- Deeper half of a bed actuator's housing; a cover closes it at the seam, z = 0. 20,000 a year.
- Datum: rear pin on the rod's axis; x forward, y up, z into this half.
- Motor can 56 across at x 66, its axis from (y -50.7, z 18.6) to (-129.1, 2.6); brush cap on to y -150.
- Gear bracket: barrel 38.4 across at x 48, with a flat on top at y 17.7 behind x 45.5; other parts reach z 40, y 18. Wheel 48.6 across at x 66.
- Guide tube 35 across, x 77 to 270, with a keyway 2.6 wide, floor at z 16.3. Bush groove 32 across, 2.6 wide, at x 278.
- O-rings: 24 mm neck at x 25.1, 35 mm bush at x 292.
- Switch board 1.6 thick, top at y -26; 46 wide across the seam, but 14 from x 116.6 to 233.4. Cable grommet: x 112, y -85, neck 10.6.
- Trip lug of the drive nut: 4 wide across the seam, reaches down through the tube to y -24.5 and travels from x 87 to 252.
- Carries 7.4 N m about the rod between gear unit and tube, no thrust.
- IP54, -26 to 65 °C. Room: z 55, y -175 to 35.

Everything inside has to be held from one open side, so I mould the shell in PA6-GF30 with the parting at the seam, and every cradle and slot opens that way. The outside drafts 2 degrees. Walls are 3 mm at the seam, floors 2.5 and ribs 2 at their tops.

Only the motor and the bracket need depth. The arm is therefore 28 mm deep, but for a 34 mm pad at its root, and a hood rises to 49 mm over the gear and the motor.

Two ribs cradle the can and three the guide tube. A long key in the tube's keyway takes the 7.4 N m: 7.4 / 0.017 = 435 N, shared with the cover's key. A rib in the bush's groove stops the tube from sliding.

Ten posts have blind pilots for 3.9 mm thread-forming screws, so no hole goes through to the outside. A tongue 1 mm wide and 1.5 high runs along the seam to press a sealing cord. It breaks off at the O-rings and the grommet, which seal there.

The part in build123d (millimetres):

```python
"""Motor shell."""

import functools
import math
from build123d import *

REAR, NOSE, SPINE, FLANK = 27, 290, 29, 28
UNDER_ROOT, UNDER_NOSE, GUSSET = 45, 34, 5  # the arm's underside is a wedge
BOX_FRONT, BOX_END, BOX_OUT = 112, 155, 49
HOOD_REAR, HOOD_FRONT, KNEE = 43, 90, 39
PAD = [(92, -38), (119, -38), (112, -18), (92, -18)]  # raised pad at the arm's root
PAD_OUT = 34
BOSS_D, BOSS_END, COLLAR_END = 44, 23, 298
DRAFT, SHUT_OFF, EDGE_R, WALL, FLOOR = 2, 3, 2, 3, 2.5
GROMMET_Y, GROMMET_NECK = -85, 10
RIB, RIB_DRAFT, CORE_DRAFT, CRADLE_PLAY = 2, 0.5, 1, 0.2
TONGUE_W, TONGUE_H, SEAM_PLAY, SEAM_R, SEAM_CORD, SEAM_SQUEEZE = 1, 1.5, 0.1, 1.5, 1.5, 0.5
VENT_AT = (100, -87)
VENT_D = 2
BRACKET_CRADLE_X, BRACKET_CRADLE_W = 48, 27
TUBE_CRADLES_X, BUSH_RIB_X = (118, 165, 232), 278
MOTOR_CRADLES_Y, MOTOR_CRADLE_END = (-62, -112), 97.5
PILOT_D, THROUGH_D, SINK_D, STEM_D, CUP_D = 3.3, 4.3, 7.8, 7.8, 11.8
SCREW_SEAT, SEAT_FLOOR, BOX_LEVEL = 11.5, 3, 20  # head's seat below the boss's face; the box's bosses meet above the seam
SPINE_SCREWS = [(x, 22, 0, ()) for x in (40, 132, 200, BUSH_RIB_X)]
UNDER_SCREWS = [(132, -37, 0, ()), (200, -32.7, 0, ()), (BUSH_RIB_X, -22, 0, (270,))]
BOX_SCREWS = [(39, -33.5, BOX_LEVEL, (180,)), (38, -144, BOX_LEVEL, (180, 270)), (101, -144, BOX_LEVEL, (0, 270))]
SHELL_SCREWS = SPINE_SCREWS + UNDER_SCREWS + BOX_SCREWS
NECK_D = 24
NECK_END = 27.4
EDGE = 0.5  # usual chamfer
MODULE = 2
TEETH = 22
WORM_D = 12
LEAD_ANGLE = math.degrees(math.asin(MODULE / WORM_D))
WORM_LEAD = math.pi * MODULE / math.cos(math.radians(LEAD_ANGLE))
WHEEL_D = TEETH * WORM_LEAD / math.pi
CENTRES = (WHEEL_D + WORM_D) / 2
WHEEL_X = 66
LEAN = 11.5  # about the rod's axis, so that the can lies in the middle of the box
MOTOR_FACE = 46
CAN_D = 56
CAN_L = 80
BARREL_D = 38.4
TUBE_X = 77
TUBE_END = 270
TUBE_D = 35
KEYWAY_W = 2.6
KEYWAY_R = 16.3
TRIP_SLOT_W = 8
BUSH_GROOVE_D = 32
REAR_SEAL_X = 25.1
NOSE_SEAL_X = 292
NECK_BORE, NOSE_BORE = NECK_D + 0.3, TUBE_D + 0.3
BOARD_W = 46
WAIST_W = 14
BOARD_T = 1.6
BOARD_TOP = -26
POST_X, POST_W, POST_TOP = 95, 10, 20


def tan(degrees):
    return math.tan(math.radians(degrees))


def ring(outer, bore, z0, z1, edge=0.0):
    with BuildPart() as body:
        with BuildSketch(Plane.XY.offset(z0)):
            Circle(outer / 2)
            if bore:
                Circle(bore / 2, mode=Mode.SUBTRACT)
        extrude(amount=z1 - z0)
        if edge:
            chamfer(body.edges().filter_by(GeomType.CIRCLE), edge)
    return body.part


def along_x(d, x0, x1, y=0):
    return Solid.make_cylinder(d / 2, x1 - x0, Plane((x0, y, 0), z_dir=(1, 0, 0)))


ARM = [(BOX_FRONT, -UNDER_ROOT - GUSSET), (BOX_FRONT + GUSSET, -UNDER_ROOT), (NOSE, -UNDER_NOSE), (NOSE, SPINE), (REAR, SPINE)]
OUTLINE = [(REAR, -BOX_END), (BOX_FRONT, -BOX_END), *ARM]
ARM_STUB = [(REAR, -2 * KNEE), (BOX_FRONT, -2 * KNEE), *ARM]
HOOD = [(REAR, -BOX_END), (BOX_FRONT, -BOX_END), (BOX_FRONT, -KNEE), (HOOD_FRONT, SPINE), (HOOD_REAR, SPINE), (REAR, -KNEE)]
MOTOR_FRAME = Pos(WHEEL_X, 0, 0) * Rot(LEAN, 0, 0)
MOTOR_PLACE = MOTOR_FRAME * Pos(0, -MOTOR_FACE, CENTRES) * Rot(-90, 0, 0)


def plan(outline, inset=0.0):
    with BuildSketch() as face:
        Polygon(*outline, align=None)
        if inset:
            offset(amount=-inset, kind=Kind.INTERSECTION)
    return face.sketch


def block(outline, height, inset=0.0, radius=0.0):
    """A drafted block that stands on the seam, with rounded edges."""
    with BuildPart() as body:
        extrude(plan(outline, inset), amount=height, taper=CORE_DRAFT if inset else DRAFT)
        if radius:
            fillet([e for e in body.edges() if e.center().Z > 0.1], radius)
    return body.part


def round_end(d, root, end, draft, radius=0):
    """Half a round boss on the rod's axis, with a drafted end face."""
    way = math.copysign(1, end - root)
    with BuildPart() as boss:
        add(along_x(d, min(root, end + way), max(root, end + way)))
        split(bisect_by=Plane((end, 0, 0), z_dir=(-way, 0, -tan(draft))))
        if radius:
            fillet(boss.faces().sort_by(Axis.X)[0 if way < 0 else -1].edges(), radius)
        split(bisect_by=Plane.XY)
    return boss.part


def rib(x0, x1, y0, y1, top=0.0):
    """A rib with these sizes at its top, which thickens toward the shell's floor."""
    grow = 2 * (BOX_OUT - top) * tan(RIB_DRAFT)
    with BuildPart() as body:
        with BuildSketch(Plane(((x0 + x1) / 2, (y0 + y1) / 2, BOX_OUT), x_dir=(1, 0, 0), z_dir=(0, 0, -1))):
            Rectangle(abs(x1 - x0) + grow, abs(y1 - y0) + grow)
        extrude(amount=BOX_OUT - top, taper=RIB_DRAFT)
    return body.part


def cross_rib(x, y0=-BOX_OUT, y1=SPINE, top=0.0):
    return rib(x - RIB / 2, x + RIB / 2, y0, y1, top)


def post(x, y, d, z0, z1):
    """Round, d across at z0, and wider toward z1."""
    wide = d / 2 + abs(z1 - z0) * tan(RIB_DRAFT)
    return Solid.make_cone(d / 2, wide, abs(z1 - z0), Plane((x, y, z0), z_dir=(0, 0, z1 - z0)))


def notch(x0, x1, y0, y1, depth, draft):
    """Room for something that lies in a rib, open toward the seam; these are its sizes at the floor."""
    grow = 2 * (depth + 1) * tan(draft)
    with BuildPart() as body:
        with BuildSketch(Plane(((x0 + x1) / 2, (y0 + y1) / 2, -1))):
            Rectangle(x1 - x0 + grow, y1 - y0 + grow)
        extrude(amount=depth + 1, taper=draft)
    return body.part


def seam_strip(width, past):
    """The plan of the tongue, its groove or the cords in it: three lengths, which end at the two O-rings and at the grommet."""
    boss, rear, nose = BOSS_D / 2 - SEAM_PLAY, REAR_SEAL_X - WALL / 2, NOSE_SEAL_X + WALL / 2
    edge = [*OUTLINE[:5], (NOSE, -boss), (nose, -boss), (nose, boss), (NOSE, boss), *OUTLINE[5:], (REAR, boss), (rear, boss), (rear, -boss), (REAR, -boss)]
    with BuildSketch() as middle:
        add(plan(edge, WALL / 2))
        fillet(middle.vertices(), SEAM_R)
    with BuildSketch() as strip:
        offset(middle.sketch, width / 2)
        add(offset(middle.sketch, -width / 2, mode=Mode.PRIVATE), mode=Mode.SUBTRACT)
        for x, y, bore in ((REAR_SEAL_X, 0, NECK_BORE), (NOSE_SEAL_X, 0, NOSE_BORE), (BOX_FRONT, GROMMET_Y, GROMMET_NECK)):
            with Locations((x, y)):
                Rectangle(2 * WALL, bore - 2 * past, mode=Mode.SUBTRACT)
    return strip.sketch


@functools.cache
def shell_skin(deep):
    """The outside of a half, standing on the seam. The deep one carries the hood over the motor."""
    with BuildPart() as skin:
        add(block(ARM_STUB if deep else OUTLINE, FLANK, 0, EDGE_R))
        if deep:
            add(block(HOOD, BOX_OUT, 0, EDGE_R))
            add(block(PAD, PAD_OUT, 0, EDGE_R / 2))
        add(round_end(BOSS_D, REAR + WALL, BOSS_END, SHUT_OFF, EDGE))
        add(round_end(BOSS_D, NOSE - WALL, COLLAR_END, SHUT_OFF, EDGE_R / 2))
    return skin.part


def shell_ribs(deep):
    """Cradles, keys and slots of a half."""
    under = BOARD_TOP - BOARD_T
    with BuildPart() as ribs:
        add(cross_rib(BRACKET_CRADLE_X, -BRACKET_CRADLE_W / 2, BRACKET_CRADLE_W / 2))
        add(along_x(BARREL_D, BRACKET_CRADLE_X - RIB, BRACKET_CRADLE_X + RIB), mode=Mode.SUBTRACT)
        # Cradles of the guide tube, each with a way for the trip lug and a slot for the switch board
        for x in TUBE_CRADLES_X:
            add(cross_rib(x))
            add(along_x(TUBE_D + 2 * CRADLE_PLAY, x - RIB, x + RIB), mode=Mode.SUBTRACT)
            add(notch(x - RIB, x + RIB, under + EDGE, 0, TRIP_SLOT_W / 2, CORE_DRAFT), mode=Mode.SUBTRACT)
            add(notch(x - RIB, x + RIB, under - SEAM_PLAY, BOARD_TOP + SEAM_PLAY, WAIST_W / 2 + SEAM_PLAY, RIB_DRAFT), mode=Mode.SUBTRACT)
        # The key keeps the tube from turning along its whole length, and the rib in the guide bush's groove from sliding
        key = KEYWAY_W / 2 - CRADLE_PLAY
        add(rib(TUBE_X, TUBE_END - EDGE, -key, key, KEYWAY_R + CRADLE_PLAY))
        add(cross_rib(BUSH_RIB_X, UNDER_SCREWS[-1][1], SPINE_SCREWS[-1][1]))
        add(along_x(BUSH_GROOVE_D + 4 * CRADLE_PLAY, BUSH_RIB_X - RIB, BUSH_RIB_X + RIB), mode=Mode.SUBTRACT)
        # Slotted post for the board's edge, beside the sockets
        add(cross_rib(POST_X, under + (BOARD_T - POST_W) / 2, under + (BOARD_T + POST_W) / 2, POST_TOP))
        add(notch(POST_X - RIB, POST_X + RIB, under - SEAM_PLAY, BOARD_TOP + SEAM_PLAY, BOARD_W / 2 + 3 * SEAM_PLAY, RIB_DRAFT), mode=Mode.SUBTRACT)
        # Cradles of the motor; in the deep half they end 3 mm short of the level of its axis
        for y in MOTOR_CRADLES_Y:
            level = CENTRES / math.cos(math.radians(LEAN)) + y * tan(LEAN)
            add(rib(REAR, MOTOR_CRADLE_END, y - RIB / 2, y + RIB / 2, level + 3 if deep else 0))
        can = MOTOR_PLACE * ring(CAN_D + 2 * CRADLE_PLAY, 0, -CAN_L, 0)
        add(can if deep else can.mirror(Plane.XY), mode=Mode.SUBTRACT)
    return ribs.part


def shell_bosses(deep):
    """Screw bosses and their ties."""
    solids = []
    for x, y, level, ties in SHELL_SCREWS:
        face = level if deep else -level
        shoulder = face if deep else face + SCREW_SEAT - SEAT_FLOOR
        solids.append(post(x, y, STEM_D, face, BOX_OUT))
        if not deep:  # the bracket's barrel passes the corner screw's cup
            solids.append(post(x, y, CUP_D, shoulder, BOX_OUT) - along_x(BARREL_D, REAR, BRACKET_CRADLE_X))
        if not ties:  # next to the spine or the underside it is one with the wall
            wall = math.copysign(BOX_OUT, y)
            solids.append(rib(x - STEM_D / 3, x + STEM_D / 3, y, wall))
            if not deep:
                solids.append(rib(x - CUP_D / 3, x + CUP_D / 3, y, wall, shoulder))
        for way in ties:
            solids.append(Pos(x, y) * Rot(0, 0, way) * rib(0, CUP_D, -RIB / 2, RIB / 2, max(face, 0) + 1))
    return solids


def screw_sinks():
    """Counterbores in the cover shell's outside."""
    return [post(x, y, SINK_D, SCREW_SEAT - level, FLANK + 1) for x, y, level, _ in SHELL_SCREWS]


deep = True

with BuildPart() as room:
    add(block(ARM_STUB if deep else OUTLINE, FLANK - FLOOR, WALL))
    if deep:
        add(block(HOOD, BOX_OUT - FLOOR, WALL))
        add(block(PAD, PAD_OUT - FLOOR, WALL))
    add(round_end(BOSS_D - 2 * WALL, REAR + 2 * WALL, NECK_END - 0.2, RIB_DRAFT))
    add(shell_ribs(deep), mode=Mode.SUBTRACT)
    add(shell_bosses(deep), mode=Mode.SUBTRACT)
with BuildPart() as half:
    add(shell_skin(deep))
    add(room.part, mode=Mode.SUBTRACT)
    # Openings for the rear clevis, the guide bush and the grommet
    add(along_x(NECK_BORE, BOSS_END - 1, NECK_END + 1), mode=Mode.SUBTRACT)
    add(along_x(NOSE_BORE, NOSE - 2 * WALL, COLLAR_END + 1), mode=Mode.SUBTRACT)
    add(along_x(GROMMET_NECK, BOX_FRONT - 2 * WALL, BOX_FRONT + 1, GROMMET_Y), mode=Mode.SUBTRACT)
    if deep:
        extrude(seam_strip(TONGUE_W, 0), amount=TONGUE_H, dir=(0, 0, -1))
        for x, y, level, _ in SHELL_SCREWS:
            add(post(x, y, PILOT_D - 0.3, (BOX_OUT if level else FLANK) - FLOOR, level), mode=Mode.SUBTRACT)
    else:
        extrude(seam_strip(TONGUE_W + 2 * SEAM_PLAY, 2 * EDGE), amount=TONGUE_H + SEAM_CORD - SEAM_SQUEEZE, dir=(0, 0, 1), mode=Mode.SUBTRACT)
        add(post(*VENT_AT, VENT_D, FLANK, FLANK - FLOOR), mode=Mode.SUBTRACT)
        for x, y, level, _ in BOX_SCREWS:  # these bosses reach on into the deep half
            shoulder = SCREW_SEAT - SEAT_FLOOR - level
            add([post(x, y, STEM_D, -level, 0), post(x, y, CUP_D, shoulder, 0)])
        add(screw_sinks(), mode=Mode.SUBTRACT)
        for x, y, level, _ in SHELL_SCREWS:
            add(post(x, y, THROUGH_D, SCREW_SEAT - level, -level), mode=Mode.SUBTRACT)

result = half.part
```
